- Turns the nut of a ball screw that lifts a robot's quill.
- Datum: the nut's lower face, on its axis; distances run downward unless noted.
- Nut: 32 mm outside, six M3 threads on a 25 mm circle. The pulley must centre on it.
- The 16 mm quill slides and turns through the middle.
- Belt: HTD 3M, 9 mm wide, from 2 to 11 mm below the face. It comes from a flanged 36-tooth pulley, 117 mm away; the nut must turn at 36/44 of its speed.
- Room: a fixed plate starts 3 mm above the face; another turning pulley starts 16 mm below it.
- Load: 360 N of peak lift at 16 mm lead; about 4,100 rev/min.
- One per robot, 40 a year.

The ratio fixes 44 teeth, 41.3 mm over their tips. Toothed bar in 6061-T6 comes with them already cut, so the pulley only has to be turned to length and bored, then drilled on the mill.

The motor's pulley has flanges that guide the belt, so this one needs none. Its teeth run over the full 13.5 mm.

A lip 1.5 mm high reaches up round the nut and centres on its 32 mm rim. That leaves 1.5 mm to the fixed plate. Downward the body is 12 mm thick, 4 mm clear of the next pulley. The M3 heads lie in counterbores 4 mm deep, so nothing sticks out into that gap. The 17 mm bore clears the quill by 0.5 mm all round.

At 360 N the nut takes 360 x 0.016 / 2π = 0.92 N m. The belt then pulls about 44 N, and each screw sees only 12 N.

The model, in build123d:

```python
"""Lift pulley."""

from functools import cache
from math import acos, atan2, cos, degrees, dist, hypot, pi, radians, sin
from build123d import *

ADD, CUT, KEEP = Mode.ADD, Mode.SUBTRACT, Mode.INTERSECT
CENTRE = [(0, 0)]
CLEARANCE = {3: 3.4, 4: 4.5, 5: 5.5, 6: 6.6, 8: 9}  # ISO 273 medium
COUNTERBORE = {3: 6, 4: 8, 5: 9.5, 6: 11, 8: 14.5}  # for ISO 4762 heads
WAYS = {"+x": (1, 0, 0), "-x": (-1, 0, 0), "+y": (0, 1, 0), "-y": (0, -1, 0), "+z": (0, 0, 1), "-z": (0, 0, -1)}


def level(axis, at):
    """The sketch plane across an axis; its two coordinates are the other two, in the order x, y, z."""
    return {"x": Plane.YZ.offset(at), "y": Plane.XZ.offset(-at), "z": Plane.XY.offset(at)}[axis]


def polar(radius, angle, about=(0, 0)):
    return (about[0] + radius * cos(radians(angle)), about[1] + radius * sin(radians(angle)))


def circle_of(count, diameter, start=0, about=(0, 0)):
    return [polar(diameter / 2, start + k * 360 / count, about) for k in range(count)]


def outline(points):
    """A polygon; a third number rounds that corner."""
    with BuildSketch() as sketch:
        Polygon(*[p[:2] for p in points], align=None)
        for p in points:
            if len(p) > 2:
                fillet(sketch.vertices().sort_by_distance((p[0], p[1], 0))[0], p[2])
    return sketch.sketch


def discs(diameter, spots=CENTRE):
    with BuildSketch() as sketch:
        with Locations(*spots):
            Circle(diameter / 2)
    return sketch.sketch


def wrap(circles, grow=0):
    """The outline of a band drawn anticlockwise round circles (x, y, radius)."""
    ends = circles[1:] + circles[:1]
    normals = [degrees(atan2(b[1] - a[1], b[0] - a[0]) - acos((a[2] - b[2]) / dist(a[:2], b[:2]))) for a, b in zip(circles, ends)]
    with BuildSketch() as sketch:
        with BuildLine():
            for k, (a, b) in enumerate(zip(circles, ends)):
                CenterArc(a[:2], a[2] + grow, normals[k - 1], (normals[k] - normals[k - 1]) % 360)
                Line(polar(a[2] + grow, normals[k], a), polar(b[2] + grow, normals[k], b))
        make_face()
    return sketch.sketch


def prism(sketch, start, end, axis="z", mode=ADD, taper=0):
    """Extrudes a sketch along an axis, from one coordinate to another."""
    extrude(level(axis, start) * sketch, abs(end - start), dir=WAYS[("+" if end > start else "-") + axis], taper=taper, mode=mode)


def drum(diameter, start, end, spots=CENTRE, axis="z", mode=ADD):
    prism(discs(diameter, spots), start, end, axis, mode)


def holes(diameter, start, end, spots=CENTRE, axis="z"):
    drum(diameter, start, end, spots, axis, CUT)


def turned(profile, spot=(0, 0), mode=ADD):
    """Revolves (radius, z) points about an upright axis."""
    revolve(Plane((*spot, 0), x_dir=(1, 0, 0), z_dir=(0, -1, 0)) * outline(profile), Axis((*spot, 0), (0, 0, 1)), mode=mode)


def counterbored(m, face, seat, far, spots=CENTRE, axis="z"):
    holes(COUNTERBORE[m], face, seat, spots, axis)
    holes(CLEARANCE[m], seat, far, spots, axis)


BELT_PITCH = 3
PITCH_LINE = 0.38
GROOVE_DEPTH = 1.28
GROOVE_R = 0.91
GROOVE_FLANK = 7
TOOTH_TIP_R = 0.3
J3_TEETH = (36, 44)
SCREW_NUT_D = 32
SCREW_NUT_SCREWS = circle_of(6, 25)
NUT_PULLEY_T = 12
LIFT_PULLEY_LIP = 1.5
NUT_PULLEY_BORE = 17


def pulley_radius(teeth):
    return teeth * BELT_PITCH / (2 * pi) - PITCH_LINE


@cache
def pulley_section(teeth):
    """Round roots, flanks that open outward and rounded tips."""
    r = pulley_radius(teeth)
    groove = wrap([(0, 0, GROOVE_R), (2, 0, GROOVE_R + 2 * sin(radians(GROOVE_FLANK)))])
    with BuildSketch() as section:
        Circle(r)
        with PolarLocations(r - GROOVE_DEPTH + GROOVE_R, teeth):
            add(groove, mode=CUT)
        fillet([v for v in section.vertices() if hypot(v.X, v.Y) > r - 0.01], TOOTH_TIP_R)
    return section.sketch


def toothed(teeth, profile):
    """What turning to a profile leaves of toothed pulley bar."""
    prism(pulley_section(teeth), min(z for _, z in profile), max(z for _, z in profile))
    turned(profile, mode=KEEP)


def nut_pulley_profile(teeth, nut, lip):
    """The face that bears on the nut is z = 0; a lip centres it."""
    r = pulley_radius(teeth) + 0.5
    return [(NUT_PULLEY_BORE / 2, 0), (nut / 2 + 0.01, 0), (nut / 2 + 0.01, 0.3 - lip), (nut / 2 + 0.31, -lip), (r, -lip), (r, NUT_PULLEY_T), (NUT_PULLEY_BORE / 2, NUT_PULLEY_T)]


teeth = J3_TEETH[1]
nut = SCREW_NUT_D
lip = LIFT_PULLEY_LIP
m = 3
screws = SCREW_NUT_SCREWS

with BuildPart() as part:
    toothed(teeth, nut_pulley_profile(teeth, nut, lip))
    counterbored(m, NUT_PULLEY_T, NUT_PULLEY_T - 4, 0, screws)

result = part.part
```
